Between a storage processor and its heat sink we need something that carries 10 W across the joint with no more than 2 K of loss.

The processor's lid is flat, 28 mm square, and is the datum. The sink's flat underside covers all of it and sits 0.2 mm above it when first fitted. Two springs press the sink down with 12.7 N in all, centred on the lid. The springs are fixed, so the joint must work at that force. In service the lid runs between about 60 and 105 °C.

The part is put on the sink by hand before the sink goes onto the card, and must stay there meanwhile. Nothing should hang over the lid's edge. Quantity: 20,000 a year.

The force is small: 12.7 N over 26 x 26 mm is only 19 kPa, too little to press a rubber pad into good contact. I choose a filled phase-change silicone film. It melts at 50 °C, below the lid's working range, and then wets both faces under light pressure. Its own tack holds it to the sink during assembly.

It is 26 mm square, which leaves 1 mm of lid all round for hand placing and for film that creeps outward. At 0.2 mm thick and 3 W/m K, the loss is 10 x 0.0002 / (3 x 0.000676) = 1.0 K, half of what is allowed. A 1 mm pad of the same conductivity would lose 5 K.

A steel-rule die cuts it between its liners. The corners have a 1 mm radius, so they don't lift when the liner is peeled.

The model, in CadQuery:

```python
"""Thermal pad."""

import cadquery as cq

PAD_W, PAD_T, PAD_R = 26, 0.2, 1

result = (
    cq.Workplane("XY")
    .rect(PAD_W, PAD_W)
    .extrude(PAD_T)
    .edges("|Z")
    .fillet(PAD_R)
)
```
